Job: fill the wedge between two tray bays on the raised tier of a ring-shaped store, and guide the lowest tray into each bay. Datum is the store's centre and the tier's top face.

The two bays' centrelines lie 10° to either side of your part's middle line. Trays are 380 long and 176 wide, centred at radius 870, and stand 14 mm above the tier. Each bay should be 180 mm wide between guides. The tier ends at radius 1,058. A brace 20 mm wide is already welded in when your part is fitted: it comes up through the tier on your middle line between radius 804 and 846, and leans inward as it rises. Inside radius 745 the space is taken.

The part stands on the stainless tier and gets knocked by trays of up to 30 N. It is wiped daily. We need 24 a year.

A folded tray of 2 mm 304 stainless gives two guide faces and a flat floor to weld down. At 24 a year, laser and press brake need no tooling.

The sides follow the bays, so the part is a wedge from radius 760 to 1,050. Their outer faces lie 90 mm from each bay's centreline, which leaves 2 mm on each side of a 176 mm tray. They stand 40 mm high. The tray starts at 14 mm, so the guides overlap it by 26 mm.

The brace is there first, so the pan has to slide in from outside. A slot 21 mm wide, open at the inner end, runs out to radius 850. It passes the 20 mm brace and ends 4 mm beyond it.

The outer end is folded up as well, which stiffens the wide end of the floor. Its top edge dips in a V to 16 mm at the middle.

The model, in FreeCAD:

```python
"""Upper pan."""

import math
import FreeCAD as App
import Part
from FreeCAD import Vector

BAY_STEP = 20
UPRIGHT = (40, 20)
TIER_Z = (185, 805)
BRACE = (1015, 17)
SHEET, BAY_W, PAN_R, PAN_SIDE = 2, 180, (760, 1050), 36
X = Vector(1, 0, 0)
Z = Vector(0, 0, 1)


def sin(a):
    return math.sin(math.radians(a))


def cos(a):
    return math.cos(math.radians(a))


def tan(a):
    return math.tan(math.radians(a))


def outline(points):
    return Part.Face(Part.makePolygon(points + points[:1]))


def fold(a, b, t, leg):
    """Bends a flange up from the edge a to b of a sheet that lies to its left."""
    out = (b - a).normalize().cross(Z)
    r = bend_radius(t)

    def at(u, v):
        return b + out * u + Z * v

    def arc(radius, angle):
        return at(radius * sin(angle), r + t - radius * cos(angle))

    inner, outer = [Part.Arc(arc(radius, 0), arc(radius, 45), arc(radius, 90)).toShape() for radius in (r, r + t)]
    top = r + t + leg
    upright = Part.makePolygon([arc(r, 90), at(r, top), at(r + t, top), arc(r + t, 90)])
    root = Part.makeLine(at(0, 0), at(0, t))
    flange = Part.Face(Part.Wire([inner] + upright.Edges + [outer, root]))
    return flange.extrude(a - b)


def bend_radius(t):
    return t if t < 3 else 4


def wedge(r):
    """Half the width between two bays, r from the middle of the store."""
    return r * tan(BAY_STEP / 2) - BAY_W / 2 / cos(BAY_STEP / 2)


def brace_at(z):
    """The brace's outer edge at that height."""
    return BRACE[0] + UPRIGHT[0] / 2 / cos(BRACE[1]) - (z - TIER_Z[0]) * tan(BRACE[1])


r0, r1 = PAN_R[0], PAN_R[1] - 2 * SHEET
w0, w1 = [wedge(r) - 2 * SHEET / 2 * 2 / cos(BAY_STEP / 2) for r in (r0, r1 - 4)]
lip = w1 - 8
points = [(r0, -w0), (r1 - 4, -w1), (r1 - 4, -lip), (r1, -lip), (r1, lip), (r1 - 4, lip), (r1 - 4, w1), (r0, w0)]
sheet = outline([Vector(x, y, 0) for x, y in points]).extrude(Z * SHEET)
sheet = sheet.multiFuse([
    fold(Vector(r0, -w0, 0), Vector(r1 - 4, -w1, 0), SHEET, PAN_SIDE),
    fold(Vector(r1 - 4, w1, 0), Vector(r0, w0, 0), SHEET, PAN_SIDE),
    fold(Vector(r1, -lip, 0), Vector(r1, lip, 0), SHEET, PAN_SIDE),
]).removeSplitter()

reach, top = brace_at(TIER_Z[1]) + 4 - r0, PAN_SIDE + 2 * SHEET
slot = Part.makeBox(2 * reach, UPRIGHT[1] + 1, SHEET, Vector(r0 - reach, -(UPRIGHT[1] + 1) / 2, 0))
notch = outline([Vector(r1, 8 - lip, top), Vector(r1, 0, 16), Vector(r1, lip - 8, top)]).extrude(X * 2 * SHEET)

result = sheet.cut(slot).cut(notch).removeSplitter()
Part.show(result)
```
